- Last gear of a toy robot's drive: it turns with the motor's output axle and drives a wheel below it.
- The wheel has 24 teeth of module 1 and 20° pressure angle, 3.8 mm wide, with tip radius 12.8 and root radius 10.8 mm. It is made of acetal.
- Its axis lies 16 mm below this one. The drive needs a 3:1 reduction.
- The axle is a cross, 4.8 mm over arms of 1.8 mm, each size within 0.04.
- Along the axle there is 8.2 mm of room, between the motor's face and an outer bearing, centred on the wheel's teeth.
- The motor holds the axle only lightly, so this gear must keep it from sliding out.
- It runs at 270 rpm, and a stalled motor loads a tooth with 23 N.
- 10,000 a year, for indoor use.

3:1 from 24 teeth means eight teeth here, and little plastic is left round a 4.8 mm axle. The arms of the cross hole therefore point at teeth, not at gaps.

PA6 is tough and runs well against acetal. Injection moulding makes the small teeth repeatably.

The tip radius is 4.9 mm and the root 3.0 mm, which leaves 0.2 mm under the wheel's tips. Full teeth are 3.8 mm wide. On both sides they go on as low stubs of 3.7 mm radius, to a length of 7.8 mm. These brace the roots, fill the room along the axle, and give the cross hole its full length of grip, 0.1 mm on two arm tips.

Counting only the full width, 23 N at a tip gives about 50 MPa at the root. That is high for moist nylon, so long stalls need testing. The gate sits in a 0.3 mm well on an end face, off the running teeth.

CAD program (CadQuery, mm):

```python
"""Pinion."""

import math
import cadquery as cq

AXLE_D, AXLE_ARM = 4.8, 1.8
BEAM_W = 7.4
BEAM_T = 7.8
GRIP = 0.1
TIP_PLAY, FLANK_PLAY, TIP_FILLET = 0.2, 0.04, 0.2  # the rest of a cross hole is clear, so that its wall can spring oval
FINE_LEAD_IN = 0.2
GATE_WELL_D, GATE_WELL_H = 1.2, 0.3  # gears are gated on a face, in a well that takes the stub
PRESSURE_ANGLE = 20
PINION_TEETH, PINION_TIP_R, PINION_ROOT_R = 8, 4.9, 3.0
TOOTH_W = 3.8
TOOTH_THINNING = 0.1
PINION_GATE = 45
HUB_GATE_R = 2.5


def polar(radius, degrees):
    return radius * math.cos(math.radians(degrees)), radius * math.sin(math.radians(degrees))


def cross_hole():
    """Grips the tips of the two arms along x; the flanks carry the torque."""

    def arms(diameter):
        bar = cq.Workplane("XY").box(AXLE_ARM + FLANK_PLAY, 2 * AXLE_D, BEAM_T)
        return bar.intersect(cq.Workplane("XY").cylinder(BEAM_T, diameter / 2))

    jaws = arms(AXLE_D - GRIP).rotate((0, 0, 0), (0, 0, 1), 90)
    return arms(AXLE_D + TIP_PLAY).edges("|Z").fillet(TIP_FILLET).union(jaws)


def mouths(*faces):
    """The edges of the holes in these faces."""
    return [edge for face in faces for wire in face.innerWires() for edge in wire.Edges()]


def toothed(module, teeth, tip, root, thinning):
    """Involute teeth, the first on +x."""
    pitch = module * teeth / 2
    base = pitch * math.cos(math.radians(PRESSURE_ANGLE))

    def involute(radius):
        angle = math.acos(min(base / radius, 1))
        return math.tan(angle) - angle

    def flank(radius, hand, k):
        half = (math.pi * module / 2 - thinning) / (2 * pitch) + involute(pitch) - involute(radius)
        return polar(radius, 360 * k / teeth + hand * math.degrees(half))

    middle = (base + tip) / 2
    section = cq.Workplane("XY", origin=(0, 0, -BEAM_T / 2)).moveTo(*flank(root, 1, -1))
    for k in range(teeth):
        section = (
            section.lineTo(*flank(root, -1, k))
            .lineTo(*flank(base, -1, k))
            .threePointArc(flank(middle, -1, k), flank(tip, -1, k))
            .lineTo(*flank(tip, 1, k))
            .threePointArc(flank(middle, 1, k), flank(base, 1, k))
        )
        if k < teeth - 1:
            section = section.lineTo(*flank(root, 1, k))
    return section.close().extrude(BEAM_T)


def gate_well():
    """Cutter for the well round a pin gate, below z = 0."""
    cone = cq.Solid.makeCone(GATE_WELL_D / 2 - 0.1, GATE_WELL_D / 2, GATE_WELL_H)
    return cq.Workplane(obj=cone).translate((0, 0, -GATE_WELL_H))


hub_relief = (
    cq.Workplane("XY", origin=(0, 0, TOOTH_W / 2))
    .circle(PINION_TIP_R + 1)
    .circle(BEAM_W / 2)
    .extrude((BEAM_T - TOOTH_W) / 2)
)

pinion = (
    toothed(1, PINION_TEETH, PINION_TIP_R, PINION_ROOT_R, TOOTH_THINNING)
    .cut(hub_relief)
    .cut(hub_relief.mirror("XY"))
    .cut(cross_hole())
)
pinion = pinion.newObject(mouths(*pinion.faces("<Z or >Z").vals())).chamfer(FINE_LEAD_IN)
pinion = pinion.cut(gate_well().translate((*polar(HUB_GATE_R, PINION_GATE), BEAM_T / 2)))

result = pinion
```
